- Joins a V-tail to the tube that carries it. y in mm aft from the drone's nose, radii from the tube's axis.
- Tube: 16 diameter, ends at y = 945. On top at y = 795 it has a 3.1 hole over an M3 thread, whose top is 6.7 from the axis.
- Two tail panels, 35° up, meet this piece 28 out. Chord there y = 820 to 956, 9% thick.
- Each panel has two 4 mm spars, entering at y = 841 and 902 and slanting aft to 926 and 941 at 258 out.
- One servo a side, 23 × 12, lugs 32 long: shaft square to the panel, 21 out at y = 879.5, lugs 5 above the panel's middle, arm above.
- Each servo's plug, 14 × 7.7 × 2.5, must reach a slot in the tube at y = 854.
- A knock of 20 N, 248 out, square to a panel. Outdoors; 100 a year.

The knock gives 4.4 N m at a panel's root and 5 N m of twist about the tube. All of it passes through this piece, so it is ordinary PLA, stronger than the foamed kind.

A sleeve, 28 mm in diameter and 188 long, slides over the tube. Between its inner wall and its skin it is hollow, except at the screw, at the rear end and at rings where the spars sit 18 mm deep. With half the moment each, the spars press there with about 10 MPa.

One M3 screw draws the tube against the bore. If friction gave nothing, the twist would press the screw into the PLA with some 38 MPa. That is the weak spot, to be tested.

Short stubs carry the panels' section out to 28 mm. The servos drop into notches in them, and a 16 × 4 mm slot from each notch lets the plug through edgewise. The piece prints standing on its front end, with supports under the stubs.

The part in build123d (millimetres):

```python
"""Tail body. A sleeve on the tube with a stub for each panel; the servos stand in the stubs. Origin on the tube's axis."""

import math
from build123d import *

POD_SKIN = 0.8
RIB = 0.9
EDGE = 0.8
PLAY = 0.15
GLUE = 0.1
M3_CLEAR = 3.4
M3_HEAD = 6.5
PUSH = 0.1
LEAD_IN = 0.4
SERVO_X = (-5.75, 17.25)
SERVO_W = 12
SERVO_LUGS = (-10.25, 21.75)
TUBE_D = 16
TUBE_L = 435
REAR_MOTOR_Y = 705
TUBE_Y = REAR_MOTOR_Y - 195
TAIL_SCREW_Y = 795
TAIL_SCREW_SEAT = 12.3
TAIL_LEAD_Y, TAIL_SLOT = 854, (16, 4)  # a servo's plug passes edgewise; the tube's slot is larger, so that the lead lies on plastic
TAIL_Y, TAIL_D, DIHEDRAL = (774, 962), 28, 35
STUB = 28
TAIL_SEAM = 258
TAIL_SPAN = 276
TAIL_ROOT = (820, 956)
TAIL_TIP = (912, 988)
TAIL_FOIL = {side: tuple(side * w for w in (0.128, 0.11, 0.115, 0.105)) for side in (1, -1)}  # 9% thick
TAIL_SPARS, TAIL_SPAR_D, TAIL_SPAR_FROM = ((841, 926), (902, 941)), 4, 10  # y at the stub and at the seam
TAIL_SERVO = (21, 879.5, 5)  # shaft: span, y, height of the lugs
SUB = Mode.SUBTRACT
SIDES = (1, -1)
ALL = (-1200, 1200)


def solve(f, lo, hi):
    """Where f changes its sign between lo and hi."""
    rising = f(hi) > f(lo)
    for _ in range(48):
        mid = (lo + hi) / 2
        lo, hi = (lo, mid) if (f(mid) > 0) == rising else (mid, hi)
    return (lo + hi) / 2


def steps(a, b, n):
    return [a + (b - a) * k / n for k in range(n + 1)]


def weigh(weights, f):
    return sum(w * math.comb(3, i) * f**i * (1 - f) ** (3 - i) for i, w in enumerate(weights))


def foil(weights, f):
    """Height of an aerofoil of chord 1 at the fraction f of its chord."""
    return math.sqrt(f) * (1 - f) * weigh(weights, f)


def foil_cut(weights, shape, x):
    """Points on a wing's section at x; shape gives leading edge, trailing edge, rise and a factor on the thickness."""
    def point(u, side, shift=0.0):
        le, te, rise, thick = shape(x + shift)
        return Vector(x + shift, le + (te - le) * u * u, rise + thick * (te - le) * foil(weights[side], u * u) + side * u * u * EDGE / 2)
    return point


def inside(point, u, side, wall):
    """The point of a section's plane that lies wall under the skin."""
    if not wall:
        return point(u, side)
    e, run = 1e-3, point(1, 1) - point(0, 1)
    along = point(min(u + e, 1), side) - point(max(u - e, 0), side)
    normal = along.cross(point(u, side, 0.01) - point(u, side)).normalized()
    flat = Vector(run.X, run.Y, 0).normalized()
    inward = (flat * along.Z - Vector(0, 0, along.dot(flat))).normalized() * side
    return point(u, side) + inward * wall / abs(inward.dot(normal))


def spline(points, closed=False):
    return Edge.make_spline(points, periodic=closed, parameters=[float(k) for k in range(len(points) + closed)])


def section(point, wall=0.0, n=14):
    """The outline of a skin, or of the room inside it, which ends where it gets narrower than EDGE."""
    room = lambda u: inside(point, u, 1, wall).Z - inside(point, u, -1, wall).Z - EDGE
    lo = solve(room, 0.002, 0.5) if wall and room(0.002) < 0 else 0.002 if wall else 0
    hi = solve(room, 0.5, 1) if wall and room(1) < 0 else 1
    top, low = ([inside(point, u, side, wall) for u in steps(lo, hi, n)] for side in SIDES)
    if (top[0] - low[0]).length < EDGE * 0.4:
        return Wire([spline(top[:0:-1] + low), Edge.make_line(low[-1], top[-1])])
    return Wire([spline(top[::-1]), Edge.make_line(top[0], low[0]), spline(low), Edge.make_line(low[-1], top[-1])])


def tail_shape(s):
    t = (s - STUB) / (TAIL_SEAM - STUB)
    le, te = (a + (b - a) * t for a, b in zip(TAIL_ROOT, TAIL_TIP))
    past = max(s - TAIL_SEAM, 0) / (TAIL_SPAN - TAIL_SEAM)  # the cap rounds off
    return le + 18 * past**3, te, 0, 1 - 0.4 * past**2


def tail_skin(s0, s1, wall=0.0):
    return Solid.make_loft([section(foil_cut(TAIL_FOIL, tail_shape, s), wall, 12) for s in (s0, s1)], ruled=True)


def block(x, y, z):
    """A box between two limits on each axis."""
    return Solid.make_box(*(abs(b - a) for a, b in (x, y, z)), Plane((min(x), min(y), min(z))))


def about(middle, size):
    return middle - size / 2, middle + size / 2


def grown(limits, by):
    return limits[0] - by, limits[1] + by


def rod(a, b, d):
    return Solid.make_cylinder(d / 2, (Vector(b) - Vector(a)).length, Plane(a, z_dir=Vector(b) - Vector(a)))


def peg(d, z, x=0.0, y=0.0):
    return rod((x, y, z[0]), (x, y, z[1]), d)


def cone(a, b, d_a, d_b):
    return Solid.make_cone(d_a / 2, d_b / 2, (Vector(b) - Vector(a)).length, Plane(a, z_dir=Vector(b) - Vector(a)))


def mouth(at, into, d):
    """The lead-in chamfer of a hole."""
    return Solid.make_cone(d / 2 + LEAD_IN + 0.2, d / 2 - 0.2, LEAD_IN + 0.4, Plane(Vector(at) - Vector(into).normalized() * 0.2, z_dir=into))


def pair(place, flat=False):
    """A place on the left and its twin on the right, for a piece that is symmetric about its XZ plane (flat: its XY plane)."""
    p, other = Plane(place), lambda v: Vector(-v.X, v.Y, v.Z)
    return [place, Plane(other(p.origin), x_dir=other(p.x_dir), z_dir=other(p.z_dir) * (-1 if flat else 1)).location]


def facing(origin, x_dir, z_dir):
    return Plane(origin, x_dir=x_dir, z_dir=z_dir).location


TAIL_SERVO_AT = facing(TAIL_SERVO, (0, -1, 0), (0, 0, 1))


def tube_bore(y):
    """The bore for the 16 tube, which its screw draws against the top."""
    return rod((0, y[0], -PUSH), (0, y[1], -PUSH), TUBE_D + 2 * PUSH)


def tail_spar_ends(ys, past=0.0):
    way = Vector(TAIL_SEAM - STUB, ys[1] - ys[0], 0).normalized()
    return Vector(STUB, ys[0], 0) + way * ((TAIL_SPAR_FROM - STUB) / way.X - past), Vector(TAIL_SEAM, ys[1], 0) + way * (-1.5 + 20 * past)


def tail_spar_hole(ys, grow=0.0):
    return rod(*tail_spar_ends(ys, 0.3 + grow), TAIL_SPAR_D + 2 * (PLAY + grow))


def tail_slot(span, grow=0.0):
    """The way of a tail servo's lead, in a panel's frame."""
    with BuildPart() as slot:
        with BuildSketch(Plane.YZ.offset(span[0])):
            with Locations((TAIL_LEAD_Y, 0)):
                SlotOverall(TAIL_SLOT[0] + 4 * grow, TAIL_SLOT[1] + 2 * grow)
        extrude(amount=span[1] - span[0])
    return slot.part


(y0, y1), r, bore, tube_end = TAIL_Y, TAIL_D / 2, TUBE_D + 2 * PUSH, TUBE_Y + TUBE_L
stubs = pair(Rot(0, -DIHEDRAL, 0), flat=True)
servos = pair(Rot(0, -DIHEDRAL, 0) * TAIL_SERVO_AT)
lugs, slot_end = grown(SERVO_LUGS, 2 * PLAY), TAIL_SERVO[0] + 4
with BuildPart() as stub_room:
    add(tail_skin(r + 1, STUB - RIB, POD_SKIN))
    add(block(ALL, (TAIL_SPARS[0][0] - 9, TAIL_SPARS[1][0] + 4), ALL), mode=SUB)
with BuildPart() as body:
    with BuildSketch():
        with BuildLine():
            Spline((r - 3.5, y0), (r - 1.2, y0 + 4), (r, y0 + 14), tangents=((1, 1), (0, 1)))
            Line((r, y0 + 14), (r, y1 - 5))
            TangentArc((r, y1 - 5), (r - 3.5, y1), tangent=(0, 1))
            Polyline((r - 3.5, y1), (6, y1), (6, y0), (r - 3.5, y0))
        make_face()
        front, rear = (tail_spar_ends(ys)[0].Y for ys in TAIL_SPARS)
        for a, b in ((TAIL_SCREW_Y + 7, front - 5), (TAIL_LEAD_Y + 10, rear - 5), (rear + 6, tube_end)):  # hollow between sleeve and skin, but for the rings that root the spars
            Polygon((bore / 2 + RIB, a), (r - POD_SKIN, a), (r - POD_SKIN, b - 3), (bore / 4 + r / 2, b), (bore / 2 + RIB, b - 3), align=None, mode=SUB)
    revolve(axis=Axis.Y)
    add([tube_bore((y0, tube_end + PLAY)), cone((0, tube_end + PLAY, -PUSH), (0, tube_end + 3, -PUSH), bore, 11), mouth((0, y0, -PUSH), (0, 1, 0), bore)], mode=SUB)
    stub = tail_skin(r / 2, STUB) - rod((0, y0, 0), (0, y1, 0), TAIL_D - POD_SKIN) - stub_room.part
    add([place * stub for place in stubs])
    for place, servo in zip(stubs, servos):
        add([place * tail_spar_hole(ys) for ys in TAIL_SPARS], mode=SUB)
        add(servo * block(grown(SERVO_X, PLAY), about(0, SERVO_W + 2 * GLUE), (-20, 5)), mode=SUB)
        add(servo * block(lugs, about(0, SERVO_W + 2 * GLUE), (0, 5)), mode=SUB)
        add(servo * block((SERVO_X[1], SERVO_X[1] + 2.5), about(0, 6), (-20, 5)), mode=SUB)  # the lead passes here as the servo goes in
        add(place * tail_slot((0, slot_end)), mode=SUB)
        add(place * block((TAIL_SERVO[0] - SERVO_W / 2 - GLUE, slot_end), (TAIL_LEAD_Y, TAIL_SERVO[1]), about(0, TAIL_SLOT[1])), mode=SUB)  # the slot opens into the servo's pocket at its full height
    add([peg(M3_CLEAR, (0, 20), y=TAIL_SCREW_Y), peg(M3_HEAD, (TAIL_SCREW_SEAT, 20), y=TAIL_SCREW_Y)], mode=SUB)  # the screw clamps the tube's wall between this bore and the block inside the tube that holds the M3 thread

result = body.part
```
